This part sets the height of a stack of fixed ring magnets, 17 to 25 mm across, inside a vacuum pump's rotor; springs push the stack up against it with about 180 N, and each millimetre of height changes the pull on the rotor by an estimated 225 N. Measured up from the stack's top, an aluminium post has an M20 x 0.5 thread from 1 to 7.25 mm and a ceiling at 8.25 mm, while around it spin the rotor's 33.9 mm bore and magnets of 26 mm bore whose top is at 0.25 mm. It must travel 1 mm either way, turned by a spanner through three windows 120 degrees apart, each clear for a 2.5 mm pin over 43 degrees at 13.5 mm from the axis; one goes into each of 2,000 pumps a year.

The nut has to press on the fixed magnets without touching the spinning ones just outside them. A nose 24 mm across and 2 mm high does this. Above it the nut widens to 32 mm, which leaves 0.9 mm to the rotor's bore. With the nut 1 mm down, this wider part is still 0.75 mm above the spinning magnets.

Twelve pin holes lie on a 27 mm circle, 30 degrees apart. A window is clear over 43 degrees, so each always shows a whole hole. One hole's step moves the nut 0.5 / 12 = 0.042 mm, or about 9 N of pull.

The nut is 7 mm high, so 0.25 mm remains to the ceiling at full travel. A 20.4 mm counterbore on top passes over the end of the post's thread.

Stainless 304 hardly disturbs the magnets and is less likely to seize dry on an aluminium thread than aluminium would be. It is turned from bar.

CAD program (build123d, mm):

```python
"""Adjuster nut."""

from build123d import *

POST_THREAD = 20
ADJUSTER, ADJUSTER_H, ADJUSTER_PINS, ADJUSTER_HOLES, PIN_HOLE = 32, 7, 27, 12, 2.5
NOSE = 24
NOSE_H = 2
ADJUSTER_THREAD_H = 5.5


def section(*corners):
    """Half section of a turned piece from its corners: (diameter, height) or (diameter, height, chamfer)."""
    points = [Vector(c[0] / 2, c[1]) for c in corners]
    outline = []
    for before, p, after, corner in zip(points[-1:] + points, points, points[1:] + points[:1], corners):
        outline += [p + (q - p).normalized() * corner[2] for q in (before, after)] if corner[2:] else [p]
    with BuildSketch(Plane.XZ) as half:
        Polygon(*outline, align=None)
    return half.sketch.face()


def adjuster_nut_section():
    """Its nose bears on the fixed magnets only; its counterbore passes over the end of the post's thread."""
    free = POST_THREAD + 0.4
    return section((POST_THREAD, 0), (NOSE, 0, 0.2), (NOSE, NOSE_H), (ADJUSTER, NOSE_H, 0.3), (ADJUSTER, ADJUSTER_H, 0.3),
                   (free, ADJUSTER_H), (free, ADJUSTER_THREAD_H), (POST_THREAD, ADJUSTER_THREAD_H))


with BuildPart() as nut:
    revolve(adjuster_nut_section())
    with PolarLocations(ADJUSTER_PINS / 2, ADJUSTER_HOLES):
        Hole(PIN_HOLE / 2)

result = nut.part
```
